- A lifting arm must tell an optical fork where home is. This piece rides on the arm and blocks the fork's light.
- Datum: midpoint between two M3 threads in the arm's front face, one above the other, 8 apart. The arm's outer edge is 4.5 outboard of them.
- Fork: its 5 wide slot is centred 13 outboard of the datum. The slot opens 10 behind the arm's front face and ends 19 behind it.
- With the arm at home, the light beam is 6 above the datum.
- The arm can rise 54 above home, and the fork must stay dark all that way. It must turn light within 3 below home.
- No load but the arm's own motion. Room below the arm is free.
- 300 a year.

The signal has to change just below home and then stay dark over 54 mm of rise, so the blade's length is the main size. Its top edge is 8 above the datum, 2 past the beam, and the fork opens once the arm is 2 below home. Its lower end is 50 below the datum; with the arm 54 up, that end is at +4, still 2 below the beam. The blade is therefore 58 long.

It is laser cut from 1 mm stainless 304, folded once and tumbled to take off the burrs. The flat part lies on the arm with two 3.4 holes. The blade turns back beside the arm, 13 outboard, which leaves 2 on each side in the slot. It reaches 15 behind the arm's front face: 5 into the slot and 4 short of its floor.

The part in OpenSCAD (millimetres):

```openscad
// Sleeve flag. The origin is the datum, on the arm's front face; x points outboard, y down and z forward, away from the arm.

$fn = 96;
eps = 0.01;

SIDES = [-1, 1];
CLEAR_3 = 3.4;
SHEET_T = 1;
ROD_LIFT = 54;
WING_H = 16;
FLAG_REACH = 13;
FLAG_BLADE = 15;
FLAG_HOLES = [for (s = SIDES) [0, s * 4]];
SENSOR_LEAD = 6;
FLAG_TAIL = ROD_LIFT - 2 * SENSOR_LEAD;  // keeps the fork dark all the way from home to the top of the arm's rise

back = -4.5;
edge = FLAG_REACH + SHEET_T / 2;
span = [-WING_H / 2, WING_H / 2 + FLAG_TAIL];

// The area under one skin of the bent sheet, r from the bend's centre.
module under_bend(r, over = 0) {
    bend = [edge - 2 * SHEET_T, -SHEET_T];
    hull() {
        translate(bend) circle(r);
        polygon([
            [back - over, -FLAG_BLADE - over],
            [bend[0] + r, -FLAG_BLADE - over],
            [back - over, bend[1] + r]
        ]);
    }
}

module sheet() {
    translate([0, span[1], 0])
        rotate([90, 0, 0])
            linear_extrude(span[1] - span[0])
                difference() {
                    under_bend(2 * SHEET_T);
                    under_bend(SHEET_T, eps);
                }
}

difference() {
    sheet();
    for (p = FLAG_HOLES)
        translate([p[0], p[1], -eps])
            cylinder(d = CLEAR_3, h = SHEET_T + 2 * eps);
}
```
